The lower casing of a robot's gripper. It covers the gears, and when the gripper goes down into a laser marking port it also plugs the port against light. Datum: the gripper's axis, z = 0 at the underside of its gear plate.

- Gear plate: 92 across, M3 threads on an 82 circle at 45°.
- Screw heads under the plate reach down to z = -20.5.
- Four pins, 3.5 thick, swing on 21 mm arms about pivots 24 from the axis, at 0°, 90°, 180° and 270°, 44° each. Seen from above, a shut arm stands 10.5° clockwise of the line from its pivot to the axis, and opens clockwise. Their tips are at z = -42 and must stand out by at least 15.
- The port has a soft lip of 98 bore, in a tube of 105 bore. The lip bears at z = 2 while marking, and must still seal at z = -10 as the gripper rises.
- A fixed shroud, 112 across inside, ends at z = 18; the drum turns inside it and must overlap it.
- 25 a year.

The lip decides the outside: at 99 mm the drum presses it by 0.5 mm all round and stays 3 mm off the tube. The side is a plain cylinder from z = -21 up, so the lip has a smooth face at both heights. Below that a 4 mm rounded edge leads it in.

The drum is black PA12, sintered, since curved slots and inner bosses would need much milling. Walls are 3 mm, which leaves 0.5 mm round the gear plate. The underside is at z = -25: the floor passes the screw heads by 1.5 mm, and the pins stand out by 17. The top, at z = 24, reaches 6 mm up inside the shroud.

Four curved slots, 5 mm wide, follow the pins' paths and meet in a 15 mm eye. Bosses run up to the gear plate, with the screws sunk 10 mm so that no head touches a cap.

The model, in CadQuery:

```python
"""Drum. Here z = 0 lies 116 above the gear plate's underside, which is at GEAR_PLATE_Z."""

import math
import cadquery as cq

DRUM_D, DRUM_LOW, DRUM_HIGH = 99, -141, -92
DRUM_WALL, DRUM_EDGE, DRUM_BOSS_R = 3, 4, 41
DRUM_SLOT, DRUM_EYE = 5, 15
STUB_END = -20
PILLAR_H = 90
GEAR_PLATE_T = 6
GEAR_MODULE, GEAR_TEETH = 1, 24
GEAR_CENTRES = GEAR_MODULE * GEAR_TEETH
CRANK_L, CRANK_SHUT, CRANK_SWING = 21, 10.5, 44
GEAR_PLATE_Z = STUB_END - PILLAR_H - GEAR_PLATE_T
CLEAR = {3: 3.4}
COUNTERBORE = {3: 6}
CRANK_ANGLE = 180 - CRANK_SHUT


def about_gear(r, angle):
    """The point at a radius and angle about the first gear's centre."""
    return GEAR_CENTRES + r * math.cos(math.radians(angle)), r * math.sin(math.radians(angle))


r = DRUM_D / 2
inner_r = r - DRUM_WALL
floor = DRUM_LOW + DRUM_WALL
drum = (
    cq.Workplane("XZ")
    .moveTo(0, DRUM_LOW)
    .lineTo(r - DRUM_EDGE, DRUM_LOW)
    .tangentArcPoint((r, DRUM_LOW + DRUM_EDGE), relative=False)
    .lineTo(r, DRUM_HIGH)
    .lineTo(inner_r, DRUM_HIGH)
    .lineTo(inner_r, floor + 2)
    .tangentArcPoint((inner_r - 2, floor), relative=False)
    .lineTo(0, floor)
    .close()
    .revolve(360, (0, 0, 0), (0, 1, 0))
)

bosses = (
    cq.Workplane("XY", origin=(0, 0, DRUM_LOW + 1))
    .polarArray(DRUM_BOSS_R + 1, 45, 360, 4)
    .rect(11, 9)
    .extrude(GEAR_PLATE_Z - DRUM_LOW - 1)
    .edges("|Z")
    .fillet(2)
)
drum = drum.union(bosses)

# the fingers' slots
start, end = CRANK_ANGLE - CRANK_SWING - 1, CRANK_ANGLE
middle = (start + end) / 2
near, far = CRANK_L - DRUM_SLOT / 2, CRANK_L + DRUM_SLOT / 2
slot = (
    cq.Workplane("XY", origin=(0, 0, DRUM_LOW))
    .moveTo(*about_gear(far, start))
    .threePointArc(about_gear(far, middle), about_gear(far, end))
    .tangentArcPoint(about_gear(near, end), relative=False)
    .threePointArc(about_gear(near, middle), about_gear(near, start))
    .tangentArcPoint(about_gear(far, start), relative=False)
    .close()
    .extrude(DRUM_WALL)
)
openings = cq.Workplane("XY", origin=(0, 0, DRUM_LOW)).circle(DRUM_EYE / 2).extrude(DRUM_WALL)
for k in range(4):
    openings = openings.union(slot.rotate((0, 0, 0), (0, 0, 1), 90 * k))
drum = drum.cut(openings)

# gear plate screws, with their heads sunk in from below
drum = (
    drum.faces("<Z")
    .workplane(origin=(0, 0, DRUM_LOW))
    .polarArray(DRUM_BOSS_R, 45, 360, 4)
    .cboreHole(CLEAR[3], COUNTERBORE[3], 10)
)

result = drum
```
